The cables of a robot arm run up the outside of its lower arm between two hanging loops. This part keeps them on the arm and gives both loops a fixed end.

1. The bundle holds nine cables and an air tube and lies flat, about 30 mm wide and 22 mm high.
2. The arm's face is flat and 96 mm wide. It has four M5 threads, 78 mm apart across the arm and 17 mm along it, centred on its middle line.
3. The harness must be tied down on both sides of the guard. A loop can tug with 100 N in any direction.
4. No edge may cut into the cables where they leave.
5. It works in coolant mist, in full view, and must come off with the cables in place.
6. 600 are needed a year.

A bridge over the cables does the job and lifts off once its ties are cut and its four screws are out. I cut it from 2 mm DC01 and bend it, which needs no tooling of its own. It is then painted yellow, for bare DC01 would rust in the coolant mist.

The tunnel is 44 mm wide and 24 mm high inside, so the 30 × 22 mm bundle lies in it without being squeezed. The two feet reach out to 96 mm, flush with the edges of the arm's face, and carry the screws outside the walls. The screw pattern sits 8 mm off the middle of the bridge.

At each end a 38 mm tab continues the roof and leans 12 degrees away from the arm, so the cables leave along a slope. A loop that tugs further out than those 12 degrees bends the cables over the slope's end, and a square-cut edge would cut into them there. So the end of each tab has a 1 mm radius on the side of the cables. It runs straight across 44 mm, which is wider than the 30 mm bundle, and a standard edge mill cuts it on the flat blank. Each tab has two necks between wider ears, and a cable tie in a neck can't slide off. The worst tug is square away from the arm, for the cables then press on the tab's end. At 100 N the bend sees 100 × 38 / (40 × 2² / 6) = 143 MPa. The softest DC01 starts to yield at about 140 MPa, but a flat strip folds only at 1.5 times the moment at which its skin yields, so the tab holds.

The part in build123d (millimetres):

```python
"""Cable guard.

The origin is the middle of the roof's inner face. z points away from the arm, whose face lies at z = -24,
and y runs up the arm. The screws are centred on y = -8.
"""

import math
from typing import NamedTuple
from build123d import *

FRONT = Vector(1, 0, 0)
LEFT = Vector(0, 1, 0)
UP = Vector(0, 0, 1)
ORIGIN = Vector(0, 0, 0)
LEAD_IN = 0.5  # chamfer on seats and shaft ends
POINT = 0.5 / math.tan(math.radians(59))  # length of a drill's point, in diameters
CLEARANCE = {3: 3.4, 4: 4.5, 5: 5.5, 6: 6.6, 8: 9, 10: 11, 12: 13.5, 16: 18}
SHEET = 2  # sheet is bent to an inner radius of its thickness
DOWEL, DOWEL_FIT = 4, 0.02  # a dowel is pressed into one piece and slides into the other
DOWEL_SLOT = (5, 7)  # length and depth of the slot that a dowel beside a pilot slides into


class Holes(NamedTuple):
    """Holes of one size. Their mouths lie at `at`, and `way` points out of the metal."""
    at: list
    way: Vector
    d: float
    depth: float
    thread: float = 0  # length of thread; d is then the thread's size
    pitch: float = 0
    sink: tuple = ()  # counterbore: diameter, depth
    end: str = "point"  # or through, flat
    reamed: bool = False
    lift: float = 0  # metal that stands above the mouths


class Seat(NamedTuple):
    """A stepped bore: (diameter, depth from the mouth, whether it is a fit) for each step."""
    at: Vector
    way: Vector
    steps: tuple
    cored: float = 0
    lift: float = 0


class Pocket(NamedTuple):
    """A milled floor at `at`, with an outline in the plane of that point."""
    at: Vector
    way: Vector
    outline: list
    lift: float
    root: float = 0  # radius between floor and wall


class Slot(NamedTuple):
    """A dowel's slot that points to a pilot: the pilot centres the part, and the slot's flanks only clock it."""
    at: Vector
    way: Vector
    pilot: Vector

    @property
    def frame(self):
        return plane(self.at, self.way, self.at - self.pilot)

    @property
    def outline(self):
        half, r = DOWEL_SLOT[0] / 2, (DOWEL + DOWEL_FIT) / 2
        return rectangle(-half, -r, half, r, r)


class Groove(NamedTuple):
    """A round groove in a face."""
    at: Vector
    way: Vector
    inner: float
    outer: float
    depth: float


class Panel(NamedTuple):
    """A flat of a sheet piece. A flange leaves the edge from a to b on its left, and has its own x along that edge."""
    outline: list
    holes: list = ()
    windows: list = ()
    flanges: list = ()


class Flange(NamedTuple):
    a: tuple
    b: tuple
    angle: float
    panel: Panel


def plane(at, way, toward=None):
    return Plane(origin=at, x_dir=toward or (LEFT if abs(way.X) > 0.9 else FRONT - way * way.X), z_dir=way)


def on(at, way, toward=None, spin=0):
    return Location(plane(at, way, toward)) * Rot(0, 0, spin)


def core_drill(holes):
    return round((holes.d - holes.pitch) * 20) / 20


def rectangle(x0, y0, x1, y1, r=0):
    return [(x0, y0, r), (x1, y0, r), (x1, y1, r), (x0, y1, r)]


def corners(points):
    """Start, middle, end and signed radius of each corner of an outline of (x, y) or (x, y, radius)."""
    found = []
    for before, here, after in zip([points[-1], *points], points, [*points[1:], points[0]]):
        p, r = Vector(*here[:2]), here[2] if len(here) > 2 else 0
        u, v = (Vector(*before[:2]) - p).normalized(), (Vector(*after[:2]) - p).normalized()
        half = math.acos(max(-1, min(1, u.dot(v)))) / 2
        middle = p + (u + v).normalized() * (r / math.sin(half) - r) if r else p
        found.append((p + u * (r / math.tan(half)), middle, p + v * (r / math.tan(half)), math.copysign(r, v.cross(u).Z)))
    return found


def sketch(points, where=Plane.XY):
    turns, edges = corners(points), []
    for (start, middle, end, r), following in zip(turns, [*turns[1:], turns[0]]):
        if r:
            edges.append(Edge.make_three_point_arc(start, middle, end))
        if (following[0] - end).length > 1e-6:
            edges.append(Edge.make_line(end, following[0]))
    return where * Face(Wire(edges))


def spun(profile, at=ORIGIN, way=UP):
    """The solid of a profile of (radius, height) about an axis."""
    profile = [p for p, q in zip(profile, [*profile[1:], profile[0]]) if p != q]
    return Solid.revolve(sketch(profile, Plane.XZ), 360, Axis.Z).moved(on(at, way))


def hole_profile(holes):
    r, top, floor = holes.d / 2, holes.lift, -holes.depth
    wall = [(r, top)]
    if holes.sink:
        wall = [(holes.sink[0] / 2, top), (holes.sink[0] / 2, -holes.sink[1]), (r, -holes.sink[1])]
    if 0 < holes.thread < holes.depth:
        wall += [(r, -holes.thread), (core_drill(holes) / 2, -holes.thread)]
        r = core_drill(holes) / 2
    return [(0, top), *wall, (r, floor), (0, floor - 2 * r * POINT * (holes.end == "point"))]


def seat_profile(seat):
    wall, top = [], 0
    for d, depth, fit in seat.steps:
        mouth = d / 2 + LEAD_IN * fit
        wall += [(mouth, seat.lift)] * (not wall) + [(mouth, -top), (d / 2, -top - LEAD_IN * fit), (d / 2, -depth)]
        top = depth
    return [(0, seat.lift), *wall, (0, -top)]


def machine(*features):
    """Takes the machined features out of the part that is being built."""
    for feature in features:
        if isinstance(feature, Holes):
            cutters = [spun(hole_profile(feature), p, feature.way) for p in feature.at]
        elif isinstance(feature, Seat):
            cutters = [spun(seat_profile(feature), feature.at, feature.way)]
        elif isinstance(feature, Slot):
            cutters = [Solid.extrude(sketch(feature.outline, feature.frame), -feature.way * DOWEL_SLOT[1])]
        elif isinstance(feature, Groove):
            cutters = [spun(rectangle(feature.inner / 2, -feature.depth, feature.outer / 2, 0), feature.at, feature.way)]
        else:
            where = plane(feature.at, feature.way)
            outline = feature.outline if isinstance(feature, Pocket) else rectangle(0, 0, *tuple(where.to_local_coords(feature.to))[:2])
            cutters = [Solid.extrude(sketch(outline, where), feature.way * feature.lift)]
            if isinstance(feature, Pocket) and feature.root:
                cutters = [cutters[0].fillet(feature.root, cutters[0].faces().sort_by(Axis(ORIGIN, feature.way))[0].edges())]
        add(cutters, mode=Mode.SUBTRACT)


def fold(panel, thickness=SHEET, place=Location()):
    """Adds a flat of sheet with its bends and flanges."""
    cutouts = [Wire.make_circle(d / 2, Plane((x, y, 0))) for x, y, d in panel.holes] + [sketch(w).outer_wire() for w in panel.windows]
    add(Solid.extrude(Face(sketch(panel.outline).outer_wire(), cutouts), UP * thickness).moved(place))
    for a, b, angle, child in panel.flanges:
        along = Vector(*b) - Vector(*a)
        edge, centre = place * on(Vector(*a), UP, along), 2 * thickness if angle > 0 else -thickness
        section = sketch(rectangle(0, 0, along.length, thickness), Plane.XZ)
        add(Solid.revolve(section, abs(angle), Axis((0, 0, centre), (math.copysign(1, angle), 0, 0))).moved(edge))
        fold(child, thickness, edge * Pos(0, 0, centre) * Rot(angle, 0, 0) * Pos(0, 0, -centre))


GUARD_LENGTH = 54
GUARD_HEIGHT = 24
GUARD_SCREWS = (39, 8.5)
TAB_ROUND = 1  # on the end of each tab, where the cables bend over it; it runs out at the end's two cut corners
GUARD_TAB = Panel([(0, 0), (40, 0), (40, 7), (55, 7, 2), (55, 25, 2), (38, 25, 2), (38, 31, 2), (44, 31, 2), (44, 36), (42, 38), (-2, 38), (-4, 36), (-4, 31, 2), (2, 31, 2), (2, 25, 2), (-15, 25, 2), (-15, 7, 2), (0, 7)])


def guard_side(hand):
    """One wall of the guard with its foot."""
    length, height, reach = GUARD_LENGTH - 4, GUARD_HEIGHT - 3 * SHEET, GUARD_SCREWS[0] - 26
    foot = Panel([(0, 0), (length, 0), (length, 22, 3), (0, 22, 3)], [(length / 2 - hand * 8 + j * GUARD_SCREWS[1], reach, CLEARANCE[5]) for j in (-1, 1)])
    return Panel(rectangle(0, 0, length, height), flanges=[Flange((0, height), (length, height), 90, foot)])


GUARD = Panel(rectangle(-20, -GUARD_LENGTH / 2, 20, GUARD_LENGTH / 2),
              flanges=[*[Flange((-20 * hand, -hand * (GUARD_LENGTH / 2 - 2)), (-20 * hand, hand * (GUARD_LENGTH / 2 - 2)), -90, guard_side(hand)) for hand in (1, -1)],
                       *[Flange((-20 * hand, hand * GUARD_LENGTH / 2), (20 * hand, hand * GUARD_LENGTH / 2), 12, GUARD_TAB) for hand in (1, -1)]])


def sheet_piece(panel, thickness=SHEET, *features):
    with BuildPart() as part:
        fold(panel, thickness)
        machine(*features)
    return part.part


def make_cable_guard():
    with BuildPart() as guard:
        add(sheet_piece(GUARD))
        crosswise = guard.edges().filter_by(Axis.X).sort_by(Axis.Y)
        fillet([crosswise[0], crosswise[-1]], TAB_ROUND)  # the tabs lean outward, so their outermost edges are on the side of the cables
    return guard.part


result = make_cable_guard()
```
